A hardened steel pin, 7.45 mm across, slides up and down through a 4 mm thick aluminium roof in a robot tool holder. We need the bearing that guides it there. The pin's axis is 9 mm from the body's outside, and a locked load presses the pin towards that thin side with 1,800 N. A wedge slides over the roof and a wheel stops against its underside; neither may touch the bearing. The seat will be bored to suit you. Before your part goes in, the seat must let through a 10 mm bush and the pin with its 9.5 mm collar, both from above. Yours then follows over the pin, also from above, and keeps the collar in. Silicone grease, indoor dust, slow movement. 300 a year.

The seat has to pass a 10 mm bush, yet every extra millimetre of diameter takes half a millimetre off the wall in front. I choose an 11 mm shank, which leaves 3.5 mm of aluminium.

Phosphor bronze suits a hardened pin in grease. The 7.5 mm bore gives 0.05 mm of play before pressing; the press closes it by up to about 0.01 mm, and the remaining 0.04 mm still lets the pin run free. With 0.3 mm chamfers it bears over 3.2 mm, so 1,800 N makes 1,800 / (7.5 × 3.2) = 75 MPa, acceptable for a load that stands still.

The length is 3.8 mm, 0.1 mm short of the roof at each face. A 12 mm flange, 0.8 mm thick, stops the bush at that depth when it is pressed from above. The shank is at most 0.025 mm over its seat, because a heavier press would add hoop stress to the thin wall; retaining compound does the rest. It is turned from bar, nickel plated, with the bore reamed.

The model, in CadQuery:

```python
"""Guide bush."""

import cadquery as cq

EDGE = 0.3  # broken edges
HOLDER_H = 40
SLOT_DEPTH = 6
SLOT_FLOOR = HOLDER_H - SLOT_DEPTH
WINDOW_H = 12
WINDOW_FLOOR = 18
WINDOW_ROOF = WINDOW_FLOOR + WINDOW_H
PIN_D = 7.5
BUSH_PRESS = 0.025  # at most, to spare the roof in front of the bush
BUSH_FLANGE_D = 12
BUSH_D, BUSH_FLANGE_T = 11, 0.8
BUSH_SINK = 0.1  # the bush ends short of the faces that wedge and wheel meet
BUSH_L = SLOT_FLOOR - WINDOW_ROOF - 2 * BUSH_SINK

bore, seat, flange, neck = PIN_D / 2, (BUSH_D + BUSH_PRESS) / 2, BUSH_FLANGE_D / 2, BUSH_L - BUSH_FLANGE_T

# Half section (radius, height) of a round piece.
bush = (
    cq.Workplane("XZ")
    .polyline([
        (bore, EDGE), (bore + EDGE, 0), (seat - EDGE, 0), (seat, EDGE), (seat, neck), (flange, neck),
        (flange, BUSH_L - EDGE), (flange - EDGE, BUSH_L), (bore + EDGE, BUSH_L), (bore, BUSH_L - EDGE),
    ])
    .close()
    .revolve(360, (0, 0, 0), (0, 1, 0))
)

result = bush
```
